- Holds the micro servo that turns a robot car's head.
- Datum: the servo's output axis, on this part's underside; y rearward, mm.
- Stands on four M3 pillars at (±12.8, −10) and (±12.8, 11.5).
- Servo, put in from above: case 12.2 wide, from y −6.1 to 16.7, reaching 15.9 below its ears. The ears rest on this part, 32.3 long overall, with M2 screws at y −8.6 and 19.2. A flat lead of three 1.2 wires leaves the case's front, 11.2 below the ears.
- The car's front wall is at y −21. Controller plugs begin at y 34.8 and need 12 of finger room ahead of them.
- Servo torque up to 0.15 N m; the head weighs about 18 g.
- 3,000 a year, visible to pupils, indoors.

The loads are small: stalled torque puts about 150/(4 × 16.7) = 2.2 N sideways on each pillar. A flat plate of 3 mm blue acrylic carries that, and laser cutting gives it a clean visible edge without a tool.

The window is 12.8 × 23.4, 0.3 larger than the servo on every side. A 2.4 mm slot runs through it lengthwise and takes both ear screws. At the front, a notch 4.4 wide lets the protruding lead pass as the servo drops in.

The plate is 32 wide around the pillars. Behind them it narrows to an 18 mm tongue that supports the rear ear and ends at y 22.5, which leaves 12.3 to the plugs. Corners are rounded to 3, including the inner ones where the tongue begins. The thinnest wall is 1.6, beside the pillar holes.

CAD program (CadQuery, mm):

```python
"""Servo plate. Origin: the pan axis, on the underside."""

import cadquery as cq

M3_HOLE = 3.2
M2_HOLE = 2.4
ACRYLIC_T = 3
SERVO_L, SERVO_W, SERVO_AXIS = 22.8, 12.2, 6.1
SERVO_PLAY = 0.3
SERVO_EAR_PITCH = 27.8
SERVO_MID = SERVO_L / 2 - SERVO_AXIS
LEAD_NOTCH_W, LEAD_NOTCH_DEPTH = 4.4, 1.1  # lets the servo's lead through the plate
PLATE_W, PLATE_FRONT, PLATE_R = 32, -15, 3  # from the pan axis
PLATE_REAR, TONGUE_W, TONGUE_END = 15.5, 18, 22.5
PLATE_HOLES = [(x, y) for y in (-10, 11.5) for x in (-12.8, 12.8)]

tongue = (
    cq.Workplane("XY")
    .moveTo(0, PLATE_FRONT)
    .rect(TONGUE_W, TONGUE_END - PLATE_FRONT, centered=(True, False))
    .extrude(ACRYLIC_T)
)
servo = (
    cq.Workplane("XY")
    .moveTo(0, SERVO_MID)
    .rect(SERVO_W + 2 * SERVO_PLAY, SERVO_L + 2 * SERVO_PLAY)
    .extrude(ACRYLIC_T)
    .edges("|Z")
    .fillet(0.5)
)
lead_notch = (
    cq.Workplane("XY")
    .moveTo(0, -SERVO_AXIS - SERVO_PLAY)
    .rect(LEAD_NOTCH_W, 2 * LEAD_NOTCH_DEPTH)
    .extrude(ACRYLIC_T)
    .edges("|Z")
    .fillet(0.5)
)

plate = (
    cq.Workplane("XY")
    .moveTo(0, PLATE_FRONT)
    .rect(PLATE_W, PLATE_REAR - PLATE_FRONT, centered=(True, False))
    .extrude(ACRYLIC_T)
    .union(tongue)
    .edges("|Z")
    .fillet(PLATE_R)
    .pushPoints(PLATE_HOLES)
    .circle(M3_HOLE / 2)
    .cutBlind(ACRYLIC_T)
    .cut(servo)
    .pushPoints([(0, SERVO_MID)])
    .slot2D(SERVO_EAR_PITCH + M2_HOLE, M2_HOLE, 90)  # the ears' screws
    .cutBlind(ACRYLIC_T)
    .cut(lead_notch)
)

result = plate
```
